A 25 mm stack of these sheets forms the stator core of a six-pole, 6000 rpm servo motor, so its field alternates at 300 Hz.
- Rotor: 39 mm across, about 0.8 T in the gap; it needs about 0.5 mm of running clearance.
- Winding: nine coils, each spanning 60°, every coil side in a slot of its own; 84 turns of wire up to 0.53 mm, plus slot insulation. Wires enter through the slot mouth.
- Housing: aluminium, shrunk on, seat 73.91 mm. It loosens when warm, so an M3 screw from below must be able to hold the stack against 1.9 N m.
- The stack is joined by three weld beads that may not stand proud.
- Sheets must be insulated from each other.
- 355,000 a year.

Loss at 300 Hz decides the steel: M270-35A, 0.35 mm thick, bought with an insulating coat that can be welded. This number of sheets pays for a progressive die.

Nine coils with two sides each make 18 slots. The bore is 40 mm, so one slot pitch is 6.98 mm. Its flux gathers in a parallel tooth of 3.6 mm: 0.8 × 6.98/3.6 = 1.55 T, close to the knee of the steel. Parallel teeth leave tapered slots of about 57 mm², with round bottoms that suit a folded liner. The mouth is 2 mm wide, enough for the wire.

Outside, 74 mm gives 0.09 mm of shrink. The yoke behind the slots is 4.8 mm. Three notches of 1 mm radius take the weld beads, and one 3.5 mm wide and 1.3 mm deep takes the screw. All four lie behind teeth, where the iron is deepest.

The part in CadQuery (millimetres):

```python
"""Lamination. The strip comes insulated on both faces with a weldable core plate, class C-5."""

import math
import cadquery as cq

STATOR_D = 74
STATOR_BORE = 40
LAMINATION_T = 0.35
SLOTS, TOOTH_W, SLOT_TOP, SLOT_BOTTOM, SLOT_OPENING, TIP_R = 18, 3.6, 21, 32.2, 2, 0.25
SLOT_CENTRE = (SLOT_BOTTOM + TOOTH_W / 2) / (1 + math.sin(math.pi / SLOTS))  # of its round bottom
SLOT_R = SLOT_BOTTOM - SLOT_CENTRE
WELD_NOTCHES, WELD_NOTCH_R = 3, 1
KEY_NOTCH_W = 3.5
KEY_NOTCH_AT = 35.7
KEY_NOTCH_R = 0.25


def slope(angle):
    return math.tan(math.radians(angle))


def slot_half_width(x):
    """Half the width of a slot at a distance from the axis: its flanks are those of parallel teeth."""
    return x * slope(180 / SLOTS) - TOOTH_W / 2 / math.cos(math.pi / SLOTS)


def slot_corners(top, bottom):
    return [(x, way * slot_half_width(x)) for x, way in ((bottom, 1), (top, 1), (top, -1), (bottom, -1))]


points = slot_corners(SLOT_TOP, SLOT_CENTRE - SLOT_R * math.sin(math.pi / SLOTS))
opening = [
    (SLOT_TOP, SLOT_OPENING / 2),
    (STATOR_BORE / 2 - 1, SLOT_OPENING / 2),
    (STATOR_BORE / 2 - 1, -SLOT_OPENING / 2),
    (SLOT_TOP, -SLOT_OPENING / 2),
]
slot = (
    cq.Workplane("XY")
    .polyline(points[:2] + opening + points[2:])
    .threePointArc((SLOT_BOTTOM, 0), points[0])
    .close()
    .extrude(LAMINATION_T)
    .edges("|Z")
    .filter(lambda e: abs(e.Center().x - SLOT_TOP) < 0.01)
    .fillet(TIP_R)
)

# a set screw stands in this one: the shrink fit slackens as the housing warms
key_notch = (
    cq.Workplane("XY")
    .box(KEY_NOTCH_W, KEY_NOTCH_W, LAMINATION_T, centered=(True, True, False))
    .edges("|Z")
    .fillet(KEY_NOTCH_R)
    .translate((0, -KEY_NOTCH_AT - KEY_NOTCH_W / 2, 0))
)

lamination = (
    cq.Workplane("XY")
    .circle(STATOR_D / 2)
    .circle(STATOR_BORE / 2)
    .extrude(LAMINATION_T)
    .polarArray(0, 0, 360, SLOTS)
    .eachpoint(lambda loc: slot.val().moved(loc), combine="cut")
    # the stack's weld beads lie in these notches
    .polarArray(STATOR_D / 2, 90, 360, WELD_NOTCHES)
    .circle(WELD_NOTCH_R)
    .cutBlind(LAMINATION_T)
    .cut(key_notch)
)

result = lamination
```
